A small inspection robot has two service openings in its sloping nose, each closed by a flat screwed cover. This part keeps rain and hose water out of the joint.

Datum: centre of the cover; x runs down the slope, y across.
- Cover: 67 × 92 mm, corners of 3 mm radius. The seal must not stick out past it.
- Opening in the hull: 36 × 60 mm, corners of 6 mm radius, centred at x = −5. It must stay clear for a ratchet.
- Four M3 screws at x = ±27, y = ±39. Round each stands a steel shim, 6 mm across and 1 mm thick, which sets the gap.
- A weld, ground flush, crosses the hull face at x = 17.8. The welded seams between this face and the hull's walls run down the slope at y = ±44, under the cover's edges, and must be flush too.
- Outdoors, −10 to 45 °C. The cover comes off for service.
- 40 a year.

The shims fix the closed gap at 1 mm, so the seal must be thicker than that and soft enough for four small screws to close. Closed-cell EPDM sponge 1.5 mm thick is squeezed by a third, and it follows the slight unevenness of the ground welds. Open-cell foam would let hose water through.

Laser cutting suits 40 a year, since no die has to be paid for. The outline copies the cover, which gives the widest sealing face, and the window copies the hull's opening. The land is narrowest on the uphill side, at 10.5 mm.

The four holes are 6.3 mm, which clears the 6 mm shims so that no foam is trapped under them. That leaves 3.35 mm of foam between each hole and the nearest edge. One closed frame has no joints to leak.

The model, in CadQuery:

```python
"""Nose gasket."""

import cadquery as cq

NOSE_COVER, NOSE_SCREWS, NOSE_HATCH = (67, 92), (54, 78), (36, 60)
NOSE_HATCH_UP = 5
GASKET_T = 1.5
SHIM_D = 6


hatch = (
    cq.Workplane("XY")
    .center(-NOSE_HATCH_UP, 0)
    .box(*NOSE_HATCH, GASKET_T, centered=(True, True, False))
    .edges("|Z")
    .fillet(6)
)

gasket = (
    cq.Workplane("XY")
    .box(*NOSE_COVER, GASKET_T, centered=(True, True, False))
    .edges("|Z")
    .fillet(3)
    .faces(">Z")
    .workplane(origin=(0, 0, GASKET_T))
    .rect(*NOSE_SCREWS, forConstruction=True)
    .vertices()
    .hole(SHIM_D + 0.3)
    .cut(hatch)
)

result = gasket
```
